A depth camera looks out of the brow over a delivery robot's upper door. It needs a small housing in front of it, 3,000 a year.

Datum: floor level at the robot's centre; y to the rear. The camera is 72 × 24 × 9 mm and fixed to the roof. The middle of its front face is at y −182, z 915. It looks 35° down and sees 29° above and below that line. The brow is a bowed plastic skin, at y −179 in the middle, with an opening up to 124 mm wide for the camera. The opening starts at z 908 and runs out through the brow's upper edge, just under the head cap.

The head cap's edge is at z 927.5. Under the brow, the door's top edge is at z 897 out to x ±58 and rises to 906 at x ±69; the door moves and must stay free. A dark window, 114 × 10 × 2 mm, closes the view. Nothing loads the part but knocks and cleaning. No fixings may show.

The camera looks steeply down through a skin that stands upright, so its view would pass the window at a slant. I make a visor whose lower face is square to the camera, tilted by 35°. It stands out to y −192, about 13 mm from the brow.

The face lies 4.5 mm ahead of the camera. A 2 mm wall and the 2 mm window glued behind it leave 0.5 mm. At that distance the view is about 5 mm high; the slit is 104 × 7 mm as seen along y, and 8.5 mm high along the tilted face. The window laps it by 5 mm at the ends but only 0.7 mm above and below, so it must be glued in centred on the slit.

It is moulded in PC-ABS, which takes knocks better than plain ABS at this wall. The slit is cut straight along y, the way the mould opens, so no slide is needed. The sides have 1° of draft.

At 132 mm wide it covers the brow's opening at the sides and below. It reaches from z 899 to 926, between door and cap. Under the cap a gap of about 1.5 mm stays open into the head, so the robot may be wiped with a damp cloth here, but not hosed. The pod's rear edge follows the brow's curve with a 0.05 mm gap for glue, so no screws show. The glue holds at the sides and below; across the opening the top edge has no brow behind it.

The model, in CadQuery:

```python
"""Camera pod."""

import math
import cadquery as cq


def sin(angle):
    return math.sin(math.radians(angle))


def cos(angle):
    return math.cos(math.radians(angle))


LEFT = (1, 0, 0)
DRAFT = 1
SHEET = 2
BEND_R = 2
SEAM_R = 238
SEAM_Z = 362
WAIST_Z, WAIST = 667, (193, 180, 206, 10, 6, 24, 16, 0.02)
CROWN_Z, CROWN = 979, (204, 178, 219, 14, 5.5, 14, 0, 0.07)
LENS_T = 2
POD_X, POD_Y, POD_NOSE, POD_TOP, SLIT = 66, -181, -192, 926, (104, 7)
SCREEN_TILT, ROOF_Z = 7, 949
ROOF = cq.Plane((0, 0, ROOF_Z), LEFT, (0, -sin(SCREEN_TILT), cos(SCREEN_TILT)))
BROW_Y = -152
ROOF_FRONT_V = (BROW_Y + SHEET + BEND_R - BEND_R * sin(SCREEN_TILT)) / cos(SCREEN_TILT)
CAMERA = (72, 24, 9)
CAMERA_DIP = 35
CAMERA_OUT = 23.5
SLIT_OUT = 40
CAMERA_SEAT = (
    ROOF.location
    * cq.Location((0, ROOF_FRONT_V, -BEND_R), (CAMERA_DIP - SCREEN_TILT, 0, 0))
    * cq.Location((0, -CAMERA_OUT, BEND_R + SHEET))
)
POD_FACET = cq.Plane(CAMERA_SEAT * cq.Location((0, CAMERA_OUT - SLIT_OUT, CAMERA[2] / 2), (90, 0, 0)))
SLIT_Z = POD_FACET.origin.z


def block(x0, x1, y0, y1, z0, z1):
    return cq.Workplane("XY", origin=(x0, y0, z0)).box(x1 - x0, y1 - y0, z1 - z0, centered=False)


def symmetric(points):
    return [*points, *((-u, v) for u, v in reversed(points))]


def root(function, low, high):
    """Where a rising function passes zero."""
    for _ in range(40):
        middle = (low + high) / 2
        low, high = (low, middle) if function(middle) > 0 else (middle, high)
    return low


def plan_radius(plan, angle):
    half, front, back, full_front, full_back, bow_front, bow_back, widening = plan
    deep, full, bow = (front, full_front, bow_front) if sin(angle) < 0 else (back, full_back, bow_back)

    def outside(r):
        across = abs(r * cos(angle)) / (half + widening * r * sin(angle))
        return across**full + abs(r * sin(angle) / (deep - bow * across**2)) ** full - 1

    return root(outside, 100, 320)


def skin_point(angle, z, depth=0):
    """The body flows from the round base into the waist, and widens again to the crown."""

    def surface(a, h):
        far, end = (SEAM_R, SEAM_Z) if h < WAIST_Z else (plan_radius(CROWN, a), CROWN_Z)
        share = (h - WAIST_Z) / (end - WAIST_Z)
        waist = plan_radius(WAIST, a)
        r = waist + (far - waist) * share**2 * (2 - share)
        return cq.Vector(r * cos(a), r * sin(a), h)

    normal = (surface(angle + 0.1, z) - surface(angle - 0.1, z)).cross(surface(angle, z + 1) - surface(angle, z - 1)).normalized()
    level = cq.Vector(normal.x, normal.y, 0)
    return surface(angle, z) - level * (depth / level.Length**2)


def skin(depth):
    """The front of the body's outer solid, depth under its surface."""
    step = 3
    first, last = -147, -33
    sections = []
    for z in range(WAIST_Z - 320, WAIST_Z + 321, 80):
        points = [skin_point(angle, z, depth) for angle in range(first, last + 1, step)]
        sections.append(
            cq.Wire.assembleEdges(
                [
                    cq.Edge.makeSpline(points, parameters=list(range(len(points)))),
                    cq.Edge.makeLine(points[-1], points[0]),
                ]
            )
        )
    return cq.Workplane(obj=cq.Solid.makeLoft(sections))


def pod_body(depth):
    """A visor, whose underside is square to the camera."""
    corners = symmetric([(14, 903), (44, 899), (56, 899), (POD_X, 912), (POD_X, POD_TOP)])
    outline = cq.Wire.makePolygon([cq.Vector(x, -170, z) for x, z in corners], close=True)
    outline = outline.fillet2D(4, outline.Vertices())
    if depth:
        outline = outline.offset2D(-depth)[0]
    length = -POD_NOSE - 170 - depth
    nose = outline.offset2D(-length * math.tan(math.radians(DRAFT)))[0].translate(cq.Vector(0, -length, 0))
    body = cq.Workplane(obj=cq.Solid.makeLoft([outline, nose], True))
    below = (
        cq.Workplane(POD_FACET)
        .workplane(offset=-depth)
        .rect(400, 400)
        .extrude(200)
        .intersect(block(-80, 80, -200, POD_Y + depth, 890, 930))
    )
    return body.cut(below)


slit = cq.Workplane("XZ", origin=(0, -178, 0)).center(0, SLIT_Z).slot2D(*SLIT).extrude(15)

pod = (
    pod_body(0)
    .cut(pod_body(LENS_T))
    .union(block(-2, 2, POD_Y + 0.1, POD_Y + 5, POD_TOP - 1, POD_TOP))  # land for the gate, under the cap's rim
    .cut(skin(-0.05))
    .cut(slit)
)

result = pod
```
